At the tail of a spray multicopter a thin mast holds the satellite antenna and compass away from the motor leads. Design the piece that joins the mast to the body's upper plate. The mast is an 8 mm aluminium tube that stands upright and never has to come out. The plate is 2 mm thick, with an 8.3 mm hole in a lug 32 wide, and there is room for a spanner below it. The antenna weighs 30 g, and its middle is 112 above the plate. Take 30 N sideways on it as the worst knock, so 3.4 N m at the plate. Steel would disturb the compass. Spray and rinse water run down the mast. 60 a year.

One turned piece makes both joints: a socket above the plate and a stud through it. Aluminium 6061 doesn't disturb the compass, and anodising protects it.

The socket is 8.1 across and 10 deep, which leaves 0.05 all round for glue on about 250 mm² of tube. A flange 17 across and 3 thick spreads the mast's moment over the plate, and the body tapers from there to 11 at the top, 14 up.

The stud is M8 and 8 long. The plate takes 2 and a thin nut 4, so 2 mm stand out. Even if the stud alone took the 3.4 N m, its core of 6.5 mm would see about 126 MPa, less than half of yield.

It is turned from bar, thread first, and the thread is masked for anodising.

CAD program (build123d, mm):

```python
"""Mast foot."""

from collections import namedtuple
from build123d import *

PORT_THREAD = 12
PORT_PITCH = 1.5
MAST_D = 8
MAST_FOOT_H = 14
Z = Vector(0, 0, 1)
ON_BASE = (Align.CENTER, Align.CENTER, Align.MIN)
PITCH = {3: 0.5, 4: 0.7, 5: 0.8, 6: 1, 8: 1.25, PORT_THREAD: PORT_PITCH}
Bore = namedtuple("Bore", "at along d depth kind through lead", defaults=("drill", True, 0))


def core_depth(hole):
    """How deep the core hole of a blind thread is drilled."""
    return hole.depth + 3 * PITCH[hole.d]


def rod(at, along, d, length, mode=Mode.ADD):
    with Locations(Plane(at, z_dir=along)):
        Cylinder(d / 2, length, align=ON_BASE, mode=mode)


def cut_holes(holes):
    for hole in holes:
        rod(hole.at, hole.along, hole.d, hole.depth, Mode.SUBTRACT)
        if hole.kind == "tap" and not hole.through:
            rod(hole.at, hole.along, hole.d - PITCH[hole.d], core_depth(hole), Mode.SUBTRACT)
        if hole.lead:
            with Locations(Plane(hole.at, z_dir=hole.along)):
                Cone(hole.d / 2 + hole.lead, hole.d / 2 - 0.2, hole.lead + 0.2, align=ON_BASE, mode=Mode.SUBTRACT)


def spin(points, mode=Mode.ADD):
    """Revolves an outline of (radius, z) about z."""
    with BuildSketch(Plane.XZ) as section:
        Polygon(*points, align=None)
    revolve(section.sketch, Axis.Z, mode=mode)


MAST_SEAT = 10
MAST_FOOT_OUTLINE = [(0, -8), (3.3, -8), (4, -7.3), (4, 0), (8.5, 0), (8.5, 3), (5.5, MAST_FOOT_H), (0, MAST_FOOT_H)]
MAST_FOOT_HOLES = [Bore((0, 0, MAST_FOOT_H), -Z, MAST_D + 0.1, MAST_SEAT, "flat", False)]

with BuildPart() as part:
    spin(MAST_FOOT_OUTLINE)
    cut_holes(MAST_FOOT_HOLES)

result = part.part
```
